I need the pivot pin that joins two short levers to the lower beam of a spring-balanced lifting arm. Measured from the arm's middle plane, the beam's two walls run from 22 to 25 mm on each side, with reamed 6 mm holes in line. The levers sit at 10 to 16 mm on each side. Each has a drawn needle bush for a 6 mm shaft, whose needles roll directly on your pin. Loose spacers fill the rest.

The levers push with 1.31 kN together at worst, and rock with every lift, a few hundred times a shift. The pin must not wander sideways, and must come out for service. We build 40 a year.

Needles running straight on the pin decide the material: it needs a hard, ground surface. Ready-ground, surface-hardened 6 mm shafting has that as bought, so the pin is only cut to length. Its core stays soft enough to tap.

It is 50 mm long, flush with the beam's outer faces. Each end has an M4 thread, 7 mm deep. A button head is 7.6 mm wide and can't pass the 6 mm hole, so two screws hold the pin sideways, and removing one lets it slide out. Chamfers of 0.3 mm help it through the needles.

Each lever pushes with 655 N, 10.5 mm from the middle of the nearest wall. That bends the pin with 6.9 Nm, or 324 MPa on 6 mm. The tapped holes end 16.6 mm from the middle, outside the levers, so the most stressed length is solid.

CAD program (build123d, mm):

```python
"""Pin X."""

from math import acos, sin, tan
from build123d import *

CHANNEL_W = 50
LEVER_PIN = 6
PITCH = {3: 0.5, 4: 0.7, 5: 0.8, 6: 1, 8: 1.25}
DOWN = (Align.CENTER, Align.CENTER, Align.MAX)
CUT = Mode.SUBTRACT


def outline(*corners, on=Plane.XY):
    """A polygon of (x, y) or (x, y, corner radius)."""
    points, ends = [Vector(c[0], c[1]) for c in corners], []
    for k, (p, corner) in enumerate(zip(points, corners)):
        a, b = (points[k - 1] - p).normalized(), (points[(k + 1) % len(points)] - p).normalized()
        radius, half = corner[2] if len(corner) > 2 else 0, acos(a.dot(b)) / 2
        ends.append((p + a * (radius / tan(half)), p + (a + b).normalized() * (radius / sin(half) - radius), p + b * (radius / tan(half))))
    with BuildSketch(on) as sketch:
        with BuildLine():
            for k, (start, middle, end) in enumerate(ends):
                if (start - ends[k - 1][2]).length > 1e-6:
                    Line(ends[k - 1][2], start)
                if (end - start).length > 1e-6:
                    ThreePointArc(start, middle, end)
        make_face()
    return sketch.sketch


def turned(*corners):
    """Revolves a half section of (diameter, z) or (diameter, z, chamfer) about z."""
    points, section = [Vector(c[0] / 2, c[1]) for c in corners], []
    for k, (p, corner) in enumerate(zip(points, corners)):
        near = (points[k - 1], points[(k + 1) % len(points)])
        section += [p + (q - p).normalized() * corner[2] for q in near] if len(corner) > 2 else [p]
    revolve(outline(*[(p.X, p.Y) for p in section], on=Plane.XZ), Axis.Z)


def drill(d, depth, lead=0):
    Cylinder(d / 2, depth, align=DOWN, mode=CUT)
    if lead:
        Cone(d / 2, d / 2 + lead, lead, align=DOWN, mode=CUT)


def tap_blind(d, depth):
    drill(d, depth)
    drill(round(d - PITCH[d], 1), depth + 2 * PITCH[d])


X_PIN = CHANNEL_W
d = LEVER_PIN
length = X_PIN
thread = 4
depth = 7

with BuildPart() as part:
    turned((0, -length / 2), (d, -length / 2, 0.3), (d, length / 2, 0.3), (0, length / 2))
    with Locations(Pos(0, 0, length / 2), Rot(180, 0, 0) * Pos(0, 0, length / 2)):
        tap_blind(thread, depth)

result = part.part
```
